This shaft takes the torque of a robot track's gearbox down to its pinion. Heights count from the pinion's lower face. The pinion is 44 long with a 32 mm bore and a keyway for a 10 x 8 x 32 key; its teeth are centred 14 up at 44.6 radius. A 35 x 72 x 17 bearing sits on top of it, up to 61. The gearbox's hollow shaft has a 35 bore from 152 to 284, and a shrink disc clamps its top 22 mm. Between bearing and gearbox a 74 mm bore surrounds the shaft. At peak it carries 187 N m, with 4.2 kN along the rack and 1.5 kN of thrust, both reversing, and 1.6 kN away from the rack, at up to 429 rpm. 150 a year.

Every stop reverses the load, so the pinion must not work loose. Its seat is ground to 32.03 for a shrink fit, and the key is only a reserve. The shaft is turned from tempered 42CrMo4. A 42 mm collar stops the bearing from above. The pinion clamps the inner ring against it, drawn up by an M10 thread in the shaft's end, which lies 1 mm inside the pinion so that the washer bears on the pinion. The collar ends at 151, 1 mm short of the hollow shaft. Bolting the gearbox down then can't load the bearing, and the shrink disc takes the thrust. The top seat is 34.98 and slides in before clamping. The weak place is the step above the pinion: 175 N m on 32 mm gives 54 MPa in bending and 187 N m gives 29 in torsion, low for this steel.

CAD program (CadQuery, mm):

```python
"""Pinion shaft."""

import math
import cadquery as cq

PITCH = {4: 0.7, 5: 0.8, 6: 1, 8: 1.25, 10: 1.5, 12: 1.75, 16: 2}
TAP_DRILL = {4: 3.3, 5: 4.2, 6: 5, 8: 6.8, 10: 8.5, 12: 10.2, 16: 14, 24: 22}
DRILL_ANGLE = 140
LEAD = 1  # lead-in chamfers
BEAM_H = 170
BEAM_Z = 80
BEAM_TOP = BEAM_Z + BEAM_H
LAND_H = 1
BED_Z = BEAM_TOP + LAND_H
SHIM_T = 5
RACK_Z = BED_Z + SHIM_T
PINION_L = 44
PINION_BORE = 32
PINION_GRIP = 0.03
PINION_Z = RACK_Z - 1
PARALLEL_KEY_B = 10
PARALLEL_KEY_H = 8
PARALLEL_KEY_L = 32
KEY_SEAT = 5
SHAFT_COLLAR, SHAFT_TOP_D, SHAFT_L, SHAFT_GAP, SHAFT_FIT, SHAFT_TAP = 42, 35, 285, 1, 0.02, 24  # pinion shaft
BEARING = (35, 72, 17)
BEARING_GRIP = 0.01
SHAFT_FILLET = 1
PLATE_TOP = 387
SEAT_T = 20
GEAR_Z = PLATE_TOP + SEAT_T


def turned(outline):
    """A solid of revolution about z from (radius, z) corners."""
    return cq.Workplane("XZ").polyline(outline).close().revolve(360, (0, 0), (0, 1))


def drilled_depth(size, depth):
    """How deep the full diameter of the tap drill goes under a blind thread."""
    return depth + 3 * PITCH[size]


def blind_hole(d, depth):
    """The room that a drill leaves, downward from z = 0."""
    point = d / 2 / math.tan(math.radians(DRILL_ANGLE / 2))
    return turned([(0, 0), (d / 2, 0), (d / 2, -depth), (0, -depth - point)])


def blind_thread(size, depth):
    """The room of a tapped blind hole, downward from z = 0."""
    thread = cq.Workplane("XY").circle(size / 2).extrude(-depth)
    return blind_hole(TAP_DRILL[size], drilled_depth(size, depth)).union(thread)


def shaft_seats():
    """The ground seats of pinion, bearing and gearbox, as (diameter, from, to); z = 0 is the pinion's underside. The collar stays clear of the gearbox's hollow shaft."""
    return [(PINION_BORE + PINION_GRIP, SHAFT_GAP, PINION_L + SHAFT_GAP), (BEARING[0] + BEARING_GRIP, PINION_L + SHAFT_GAP, PINION_L + BEARING[2]), (SHAFT_TOP_D - SHAFT_FIT, GEAR_Z - PINION_Z - SHAFT_GAP, SHAFT_L)]


(low, _, step), (seat, _, under), (top, over, _) = [(d / 2, *ends) for d, *ends in shaft_seats()]
shaft = (
    cq.Workplane("XZ")
    .moveTo(0, SHAFT_GAP)
    .lineTo(low - LEAD, SHAFT_GAP)
    .lineTo(low, SHAFT_GAP + LEAD)
    .lineTo(low, step)
    .lineTo(seat, step + seat - low)
    .lineTo(seat, under - SHAFT_FILLET)
    .tangentArcPoint((SHAFT_FILLET, SHAFT_FILLET))
    .lineTo(SHAFT_COLLAR / 2, under)
    .lineTo(SHAFT_COLLAR / 2, over)
    .lineTo(top + SHAFT_FILLET, over)
    .tangentArcPoint((-SHAFT_FILLET, SHAFT_FILLET))
    .lineTo(top, SHAFT_L - LEAD)
    .lineTo(top - LEAD, SHAFT_L)
    .lineTo(0, SHAFT_L)
    .close()
    .revolve(360, (0, 0), (0, 1))
)
keyway = (
    cq.Workplane("YZ", origin=(PINION_BORE / 2 - KEY_SEAT, 0, PINION_L / 2))
    .slot2D(PARALLEL_KEY_L, PARALLEL_KEY_B, 90)
    .extrude(PARALLEL_KEY_H)
)
tap = blind_thread(10, SHAFT_TAP).rotate((0, 0, 0), (1, 0, 0), 180).translate((0, 0, SHAFT_GAP))

result = shaft.cut(keyway).cut(tap)
```
